Lid over the keypad and height knob of a robotic mower. The owner opens it by hand, often with wet fingers.

Datum: ground under the drive axle's middle, x to the tail.
- Opening: x -96.2 to 183.6, y ±51.2, round at the front. The trim around it lies near z 219 at the front, 218 beside the middle and 211 at the back.
- A fixed panel continues the surface from x 183.6 back, at z 214 in the middle; its edge reaches down to z 210.5. The hinge pin, 3 mm, lies under that panel at x 200, z 206.
- It must open about 95° and then rest against the panel's edge.
- Below: console top at z 200, keypad to z 201.4, knob to z 213 at x 66 with a pointer sweeping a 22.5 mm radius.
- Room for the hinge: y 6.7 to 30.4 on each side along the pin, and a radius of 25.2 mm round it, hollowed into the shell's deck. Behind the pin this room ends at x 207, where the stop button's arms move.
- Closed, the lid lies on two rests of the shell at x 130, y ±36, with their tops at z 213.4.
- Held shut by a 10 x 3 mm magnet in the shell at x 118, y 0, top face at z 199.8. A sensor at x -59, y -17 needs a second magnet above it.
- Load: 20 N at the front edge, fully open.
- Sun, rain, knocks; 60,000 a year.

The pin lies behind the seam and under a fixed panel, so a plain hinge arm would hit the panel as the lid turns. I give the hatch two swan necks that dip under the panel's edge and curve round the pin at a radius of 18.7 to 24.6 mm. They swing past the edge and meet it at 95°, which is the stop.

With 20 N at 295 mm, the necks share at most 5.9 N m. At 22 mm wide and 5.6 mm thick, each sees about 26 MPa. Polycarbonate bears that and takes knocks. It must be a UV-stabilised grade, as the plain one turns dull and brittle in the sun.

The plate is 2.5 mm thick and crowned, so rain runs off. Ribs below stiffen it. Those beside the knob stand at y ±28.6, outside its pointer, and end at z 204.5, above the keypad.

Ribs of 2 mm would be 80% of the plate's thickness and leave sink marks on top, so they are 1.3 mm thick where they meet the plate, about half of it. With these ribs, 4 N m at x 105 on a section modulus of about 250 mm³ is 16 MPa, which the lid bears.

The bosses' walls are 2.9 mm there, as they surround 10 mm magnets, and the necks about 6 mm, as they carry the load. Their sink marks would show on a glossy top, so the top gets a grain, VDI 3400 Ref 33, to hide what they leave. I ask the fixed panel's designer for the same grain, as that panel continues the surface.

Two bosses hold magnets: one faces the shell's magnet across 1.2 mm, the other serves the sensor. A round notch at the front gives a finger its hold.

The model, in CadQuery:

```python
"""Hatch. Its top is grained, to hide the sink marks of bosses and necks."""

import math
import cadquery as cq

SKIN = 2.5
DRAFT = 1
SHUT_OFF = 3
GLUE = 0.1
HATCH_EDGE = [(-95, 0), (-93, -14), (-87, -27), (-77, -38), (-63, -46), (-46, -49.5), (-25, -50), (5, -50), (38, -50), (72, -50), (106, -50), (146, -50), (186, -48), (218, -38), (237, -20), (243, 0)]
DECK_Z = 179
HATCH_TOP, HATCH_CROWN = 221.3, 3.2
SEAM_X = 181.3
HINGE_X = 200
HINGE_Z = 206
HATCH_OPEN = 95
NECK_R = (HINGE_X - SEAM_X, 24.6)
NECK_Y = (7, 30)
HINGE_D = 3
RIPPLE_X, RIPPLES = 110, [(22, 88), (35, 82), (50, 36)]   # on the hatch: radius, and half the angle of each pair of arcs
HATCH_MAGNET = (-59, -17, 205)
CATCH = (118, 0, 201)


def tan(degrees):
    return math.tan(math.radians(degrees))


def polar(r, degrees):
    return r * math.cos(math.radians(degrees)), r * math.sin(math.radians(degrees))


def cone(d, z0, z1, at=(0, 0), draft=DRAFT):
    """A round boss, d across at z0, that narrows toward z1."""
    way = cq.Vector(0, 0, 1 if z1 > z0 else -1)
    height = abs(z1 - z0)
    return cq.Workplane(obj=cq.Solid.makeCone(d / 2, d / 2 - height * tan(draft), height, cq.Vector(*at, z0), way))


def rib(y, x0, x1, t, z0, z1, draft=0.6):
    """A pair of drafted walls, t thick at z0, from x0 to x1 at y and -y."""
    return (
        cq.Workplane("YX", origin=((x0 + x1) / 2, 0, z0))
        .pushPoints([(y, 0), (-y, 0)])
        .rect(t, x1 - x0)
        .extrude(z0 - z1, taper=draft)
    )


def half_line(points):
    ends = [cq.Vector(0, points[1].y, 0), cq.Vector(0, -points[-2].y, 0)]
    return cq.Edge.makeSpline(points, tangents=ends, parameters=list(range(len(points))), scale=False)


def ring(points):
    """The ring through these points, with one more between each two."""
    line = half_line([cq.Vector(x, y, 0) for x, y in points])
    return [line.positionAt(k / 2, mode="parameter") for k in range(2 * len(points) - 1)]


def ring_wire(points):
    left = half_line(points)
    return cq.Wire.assembleEdges([left, left.mirror("XZ")])


def ridge(spots, width, heights):
    """A low rounded ridge through these spots of a face that looks up."""
    sections = []
    for k, (spot, high) in enumerate(zip(spots, heights)):
        along = spots[min(k + 1, len(spots) - 1)] - spots[max(k - 1, 0)]
        side = along.cross(cq.Vector(0, 0, 1)).normalized() * (width / 2)
        a, b = spot + side - cq.Vector(0, 0, 0.9), spot - side - cq.Vector(0, 0, 0.9)
        sections.append(cq.Wire.assembleEdges([
            cq.Edge.makeThreePointArc(a, spot + cq.Vector(0, 0, high), b),
            cq.Edge.makeLine(b, a),
        ]))
    return cq.Workplane(obj=cq.Solid.makeLoft(sections))


def hatch_height(x, y):
    """The crowned face that hatch and rear panel share."""
    return HATCH_TOP - ((x - 10) / 65) ** 2 * (1 if x > 10 else 0.7) - HATCH_CROWN * (y / 50) ** 2


def crowned(down, thick):
    """A slab under the hatch's crowned face."""
    def section(x):
        edge, middle = hatch_height(x, 70) - down, hatch_height(x, 0) - down

        def arc(dz):
            return cq.Edge.makeBezier([
                cq.Vector(x, -70, edge + dz),
                cq.Vector(x, 0, 2 * middle - edge + dz),
                cq.Vector(x, 70, edge + dz),
            ])

        def upright(y):
            return cq.Edge.makeLine(cq.Vector(x, y, edge), cq.Vector(x, y, edge - thick))

        return cq.Wire.assembleEdges([arc(0), upright(70), arc(-thick), upright(-70)])

    return cq.Workplane(obj=cq.Solid.makeLoft([section(x) for x in range(-130, 291, 35)]))


def hatch_plate(x0, x1):
    plan = cq.Workplane("XY").add(ring_wire(ring(HATCH_EDGE))).toPending().extrude(230)
    length = cq.Workplane("XY").box(x1 - x0, 120, 230, centered=(False, True, False)).translate((x0, 0, 0))
    return crowned(0, SKIN).intersect(plan.intersect(length))


def on_underside(xs, ys):
    """A test for edges that lie on the plate's underside, within these bounds."""
    def test(edge):
        return all(
            xs[0] < p.x < xs[1] and ys[0] < p.y < ys[1] and abs(hatch_height(p.x, p.y) - SKIN - p.z) < 0.2
            for p in (edge.startPoint(), edge.endPoint())
        )
    return test


def neck():
    """The hatch's swan neck: it swings clear of the rear panel, and meets it when the hatch is open."""
    (r0, r1), hub, arm = NECK_R, 2.8, 174.1 + HATCH_OPEN

    def at(r, a, side=0, up=0):
        (x, z), (dx, dz) = polar(r, a), polar(side, a + 90)
        return HINGE_X + x + dx, HINGE_Z + z + dz + up

    knee, heel = at(math.sqrt(r0 ** 2 - hub ** 2), arm, -hub), at(math.sqrt(r1 ** 2 - hub ** 2), arm, hub)
    width = NECK_Y[1] + 1
    body = (
        cq.Workplane("XZ")
        .moveTo(*at(r0, 180))
        .threePointArc(at(r0, 215), knee)
        .lineTo(*at(0, arm, -hub))
        .threePointArc(at(-hub, arm), at(0, arm, hub))
        .lineTo(*heel)
        .threePointArc(at(r1, 215), at(r1, 180))
        .lineTo(*at(r1 + 0.5, 180, up=6.8))
        .lineTo(*at(r0 + 0.1, 180, up=6.8))
        .close()
        .extrude(-width)
    )
    for (x, z), r in ((heel, 5.4), (knee, 0.8)):
        body = body.edges("|Y").edges(cq.selectors.NearestToPointSelector((x, width / 2, z))).fillet(r)
    return body.intersect(neck_width())


def neck_width():
    """The right neck seen from behind. Its inner side leans, as the mould shuts along it."""
    def inner(z):
        return NECK_Y[0] + (HINGE_Z - z) * tan(SHUT_OFF), z

    return (
        cq.Workplane("YZ", origin=(HINGE_X - 30, 0, 0))
        .polyline([inner(HATCH_TOP), inner(DECK_Z), (NECK_Y[1], DECK_Z), (NECK_Y[1], HATCH_TOP)])
        .close()
        .extrude(60)
    )


def make_hatch():
    hatch = hatch_plate(-100, SEAM_X)
    # finger notch
    hatch = hatch.cut(cq.Workplane("XY", origin=(HATCH_EDGE[0][0] + 2, 0, 210)).circle(15).extrude(15))
    for r, half in RIPPLES:
        for middle in (0, 180):
            arc = [(RIPPLE_X + x, y) for x, y in (polar(r, middle + half * k / 5) for k in range(-5, 6))]
            spots = [cq.Vector(x, y, hatch_height(x, y)) for x, y in arc]
            hatch = hatch.union(ridge(spots, 10, [-0.3] + [0.3] + [0.4] * 7 + [0.3] + [-0.3]))

    # ribs half as thick as the plate, against sink marks; swan necks, and the magnets' bosses
    under, root = crowned(1.2, 40), HINGE_X - NECK_R[1] + 2
    depth = under.intersect(
        cq.Workplane("XZ")
        .polyline([(-30, 222), (-30, 204.5), (125, 204.5), (170, 199), (185, 199), (185, 222)])
        .close()
        .extrude(50, both=True)
    )
    for y, x0, x1 in ((9.4, 105, root), (18.5, 105, root), (28.6, -20, root), (44, -20, root - 4)):
        hatch = hatch.union(rib(y, x0, x1, 1.4, 221, 198).intersect(depth))
    hatch = hatch.edges().filter(on_underside((-22, 180), (-46, 46))).fillet(SKIN / 4)

    right = neck()
    hatch = hatch.union(right).union(right.mirror("XZ"))
    hatch = hatch.cut(
        cq.Workplane("XZ", origin=(HINGE_X, 0, HINGE_Z)).circle((HINGE_D + 0.25) / 2).extrude(40, both=True)
    )

    for x, y, z in (HATCH_MAGNET, CATCH):
        hatch = hatch.union(cone(14.4, 222, z, (x, y)).intersect(under))
        hatch = hatch.edges().filter(on_underside((x - 8, x + 8), (y - 8, y + 8))).fillet(SKIN / 4)
        magnet = cq.Workplane("XY", origin=(x, y, z - 1)).circle((10 + GLUE) / 2).extrude(4)
        core = cone(9, z, 222, (x, y)).intersect(crowned(SKIN + 0.2, 40)).faces(">Z").edges().fillet(SKIN / 2)
        hatch = hatch.cut(magnet).cut(core)
    return hatch


result = make_hatch()
```
